- Leg of a walking toy: slides level, 2.2 mm each way, and carries a foot. It should look jointed from outside. 200,000 a year.
- Datum: crank axis, robot's middle plane, mid-stroke. X back, Y up, Z outward; mm.
- Crank pin: 2.4 across, throw 2.2, Z 11.8 to 13.3.
- Gearbox: side at Z 10.5. Its underside slopes from Y -6.215 there to -6.3 at Z 5, where its keel begins, which leans in to Z 3.2 at Y -9. Its 2.8 peg at Y 9.6 ends at Z 12. The torso's wall begins at Z 12.4 there.
- A tread, Z 10.6 to 11.8, works inside the leg: a ring 12.1 x 8.5 round the crank axis, with a 3.5 wide stem down to the foot. It moves 0.6 up and down in the leg, and goes along X with it.
- Foot: top at Y -12.7. Its toe dome stands in front of X -8.1 and rises to Y -7.5. Its 8 x 1.55 key passes up at Z 7.4. Two 1.7 screws enter 4 deep at X ±5.9, Z 6.8.
- Hand push: 11 N along X at mid-stroke.

The crank pin goes round but the leg must only slide, so the pin runs in an upright slot 2.5 mm wide, with 0.3 to spare at each end. Two guides keep the leg level. A runner on the ankle slides 0.03 to 0.06 mm under the gearbox, and a 1.4 mm tongue, which fits between gearbox and torso wall, hangs on the peg by a slot 3.0 high.

It is one ABS moulding. The core forms the slots, the tread's pocket and the hollow ankle from the gearbox's side. The cavity forms the outside: an oval 20.6 x 11 with two spoked hubs that look like joints. Over the crank slot the oval is thickened to keep about 1 mm of wall.

The ankle stands on the foot, lets the key through with 0.1 mm of room, and has two pilot holes 4.5 deep for the screws. A side core forms these from below, with two pockets that core the ankle.

The model, in build123d:

```python
"""Left leg. Its origin is the oval's centre, 0.8 above the crank axis."""

import math
from functools import cache
from build123d import *

DRAFT = 0.6
SLOPE = math.tan(math.radians(DRAFT))
THIN = 1.0  # inner walls and small pieces
RIB = 0.9
PLAY = 0.1  # round what only lies in its seat
RUNNING = 0.2  # on a diameter
LEAD_IN = 0.2
SCREW_L = 5
FOOT_SCREW_L = 6
PILOT_D = 1.35
CRANK_HEIGHT = 21
HIP_FLOOR = -6.2
THROW, CRANK_PIN_D, CRANK_PIN_END = 2.2, 2.4, 13.3
CAM_THROW, CAM_D, SLOT_PLAY = 0.6, 5.8, 0.1
LEG_HEIGHT, LEG_IN, OVAL_OUT, HUB_OUT = 21.8, 10.7, 13.5, 16.6
OVAL_H, HUB_PITCH, LEG_HUB_D, SPOKE_W = 11, 9.6, 7.7, 0.9
WEB_OUT = 14.4  # between the hubs, over the crank pin's slot
LINK_T, LINK_W, LINK_TOP = 1.4, 10, 14.2  # the tongue behind the torso's wall
GUIDE_D = 2.8
GUIDE_Y = 9.6
RUNNER_IN, RUNNER_BACK, RUNNER_GAP = 5.3, 9, 0.07  # the gearbox's underside slides on this
SLOT_SPARE = 0.25  # with the play it leaves 0.3 at each end of the crank slot, and 0.225 at each end of the peg's
KEY_X = 7.4
KEY_T = 1.55
KEY_L = 8
FOOT_SCREW_X, FOOT_SCREW_Y = 6.8, 5.9
TREAD_IN, TREAD_T, TREAD_RIM, STEM_W, TREAD_PLAY = 10.6, 1.2, 1.3, 3.5, 0.15
SHIN_FRONT, SHIN_BACK, SHIN_OUT = -5.5, 8.5, 13
STRUT_W, STRUT_X, STRUT_OUT = 2.8, (-3.6, 5.6), 14.4
ANKLE_OUT, ANKLE_BACK, ANKLE_TOP, ANKLE_HEEL_R, ANKLE_EDGE_R = 14.7, 14, 13.8, 4.4, 3.2
ANKLE_IN, ANKLE_HOLLOW = 5, 7.9
POCKET_AT, POCKET_SIZE = (4.9, 11.3), (4, 3.4, 4)  # two pockets core the ankle from below
TOE_Y = -8.1
DECK = 8.3
ON_BASE = (Align.CENTER, Align.CENTER, Align.MIN)
UP = (0, 0, 1)
DOWN = (0, 0, -1)
AFT = (0, 1, 0)
OVAL_RISE = LEG_HEIGHT - CRANK_HEIGHT
YOKE_H = CAM_D + SLOT_PLAY
YOKE_L = YOKE_H + 2 * (THROW - CAM_THROW + RUNNING)


def pegs(roots, way, d, length, draft=DRAFT, mode=Mode.ADD):
    """Round posts or holes, d across at their far end and wider by the draft at their roots."""
    with Locations(*[Plane(root, z_dir=way) for root in roots]):
        if draft:
            Cone(d / 2 + length * math.tan(math.radians(draft)), d / 2, length, align=ON_BASE, mode=mode)
        else:
            Cylinder(d / 2, length, align=ON_BASE, mode=mode)


def pilots(mouths, way, depth):
    """Drafted holes for the screws, with a lead-in. They have the pilot's size 2.5 mm from the mouth."""
    pegs(mouths, way, PILOT_D - (2 * depth - SCREW_L) * SLOPE, depth, mode=Mode.SUBTRACT)
    pegs(mouths, way, PILOT_D, LEAD_IN, 40, Mode.SUBTRACT)


def blocks(roots, way, w, h, length, mode=Mode.ADD, draft=DRAFT):
    """Square ribs or pockets, w along X and h across at their far end, and wider by the draft at their roots."""
    more = 2 * length * math.tan(math.radians(draft))
    for root in roots:
        with BuildSketch(Plane(root, x_dir=(1, 0, 0), z_dir=way)) as face:
            Rectangle(w + more, h + more)
        extrude(face.sketch, amount=length, taper=draft, mode=mode)


def nearest(corners, x, y):
    return corners.sort_by_distance((x, y, 0))[0]


@cache
def ankle_body(inset=0):
    """The arched block that stands on the foot, behind the toe dome."""
    front, back, bottom, top = TOE_Y + PLAY + inset, ANKLE_BACK - inset, DECK - LEG_HEIGHT + inset, ANKLE_TOP - LEG_HEIGHT - inset
    with BuildPart() as ankle:
        with BuildSketch(Plane.XY.offset(LEG_IN)) as side:
            Polygon((front, bottom), (back, bottom), (back, top), (front, top), align=None)
            fillet(nearest(side.vertices(), back, top), ANKLE_HEEL_R - inset - 0.9)
        extrude(amount=ANKLE_OUT - LEG_IN - inset, taper=DRAFT)
        fillet([edge for edge in ankle.faces().sort_by(Axis.Z)[-1].edges() if edge.center().X > front + 1 and edge.center().Y > bottom + 0.3], ANKLE_EDGE_R - inset)
        extrude(side.sketch, amount=ANKLE_IN - LEG_IN, taper=-DRAFT if inset else DRAFT)
    return ankle.part


def leg_rooms():
    """What opens toward the gearbox: the tread's pocket and channel, the crank pin's upright slot, the guide peg's level one, and hollows."""
    slot_w, bed, around = CRANK_PIN_D + SLOT_PLAY, TREAD_IN + TREAD_T + TREAD_PLAY, 2 * (TREAD_RIM + RUNNING)
    with BuildPart() as rooms:
        add(ankle_body(THIN + PLAY))
        blocks([(ANKLE_HOLLOW - ANKLE_BACK, (DECK + ANKLE_TOP) / 2 - LEG_HEIGHT, ANKLE_OUT)], DOWN, 2 * ANKLE_BACK, ANKLE_TOP, ANKLE_OUT, Mode.SUBTRACT)
        with BuildSketch(Plane.XY.offset(LEG_IN)):
            SlotCenterToCenter(HUB_PITCH, OVAL_H - 2 * THIN)
            Rectangle(slot_w + 2 * THIN, OVAL_H, mode=Mode.SUBTRACT)
            with Locations((0, GUIDE_Y - OVAL_RISE)):
                SlotCenterToCenter(2 * THROW + SLOT_SPARE, GUIDE_D + RUNNING)
        extrude(amount=OVAL_OUT - THIN - LEG_IN)
        with BuildSketch(Plane((0, -OVAL_RISE, LEG_IN))):
            RectangleRounded(YOKE_L + around, YOKE_H + around + 2 * CAM_THROW, (YOKE_H + around) / 2)
        extrude(amount=bed - LEG_IN)
        blocks([(0, -LEG_HEIGHT / 2, ANKLE_IN)], UP, STEM_W + TREAD_PLAY, LEG_HEIGHT - OVAL_H / 2, bed - ANKLE_IN)
        with BuildSketch(Plane((0, -OVAL_RISE, LEG_IN))):
            SlotCenterToCenter(2 * (THROW + SLOT_SPARE), slot_w, rotation=90)
        extrude(amount=CRANK_PIN_END + TREAD_PLAY - LEG_IN)
    return rooms.part


def key_way():
    """The way for the foot's key, up through the ankle."""
    below = DECK - 1
    with BuildPart() as way:
        blocks([(0, below - LEG_HEIGHT, KEY_X)], AFT, KEY_L + PLAY, KEY_T + PLAY, CRANK_HEIGHT + HIP_FLOOR - below)
    return way.part


hubs = [(side * HUB_PITCH / 2, 0) for side in (-1, 1)]
deck, ankle_top = DECK - LEG_HEIGHT, ANKLE_TOP - LEG_HEIGHT
with BuildPart() as leg:
    with BuildSketch(Plane.XY.offset(LEG_IN)):
        SlotCenterToCenter(HUB_PITCH, OVAL_H)
    extrude(amount=OVAL_OUT - LEG_IN, taper=DRAFT)
    fillet(leg.faces().sort_by(Axis.Z)[-1].edges(), 0.6)
    pegs([(*at, OVAL_OUT) for at in hubs], UP, LEG_HUB_D, HUB_OUT - OVAL_OUT, 2)
    fillet(leg.edges().group_by(Axis.Z)[-1], 0.5)
    with BuildSketch(Plane.XY.offset(LEG_IN)) as link:  # the tongue that runs up inside the torso
        Rectangle(LINK_W, LINK_TOP, align=(Align.CENTER, Align.MIN))
        fillet(link.vertices().group_by(Axis.Y)[-1], LINK_T)
    extrude(amount=LINK_T)
    blocks([((SHIN_FRONT + SHIN_BACK) / 2, ankle_top + 2, LEG_IN)], UP, SHIN_BACK - SHIN_FRONT, 5, SHIN_OUT - LEG_IN)
    add(ankle_body())
    with BuildPart() as struts:
        blocks([(x, ankle_top + 1.5, LEG_IN) for x in STRUT_X], UP, STRUT_W, 8.5, STRUT_OUT - LEG_IN)
        fillet(struts.edges().group_by(Axis.Z)[-1], 0.6)
    with BuildSketch(Plane((0, -OVAL_RISE, OVAL_OUT - THIN))):
        SlotCenterToCenter(2 * (THROW + SLOT_SPARE), CRANK_PIN_D + 2 * THIN, rotation=90)
    extrude(amount=WEB_OUT - OVAL_OUT + THIN)
    runner_top, runner_front = HIP_FLOOR - OVAL_RISE - RUNNER_GAP, TOE_Y + 3 * PLAY
    with BuildSketch(Plane.XY.offset(LEG_IN)):
        Polygon((runner_front, ankle_top - THIN), (RUNNER_BACK, ankle_top - THIN), (RUNNER_BACK, runner_top), (runner_front, runner_top), align=None)
    extrude(amount=RUNNER_IN - LEG_IN, taper=DRAFT)
    add([leg_rooms(), key_way()], mode=Mode.SUBTRACT)
    with BuildSketch(Plane.XY.offset(HUB_OUT)) as pockets:  # four pockets leave a cross of spokes in each hub
        with Locations(*hubs):
            Circle(LEG_HUB_D / 2 - RIB)
            Rectangle(LEG_HUB_D, SPOKE_W, mode=Mode.SUBTRACT)
            Rectangle(SPOKE_W, LEG_HUB_D, mode=Mode.SUBTRACT)
        fillet(pockets.vertices(), 0.3)
    extrude(amount=OVAL_OUT - HUB_OUT, taper=1, mode=Mode.SUBTRACT)
    pilots([(side * FOOT_SCREW_Y, deck, FOOT_SCREW_X) for side in (-1, 1)], AFT, FOOT_SCREW_L - 2 * THIN + 0.5)
    blocks([(side * POCKET_AT[0], deck, POCKET_AT[1]) for side in (-1, 1)], AFT, *POCKET_SIZE, Mode.SUBTRACT)

result = leg.part
```
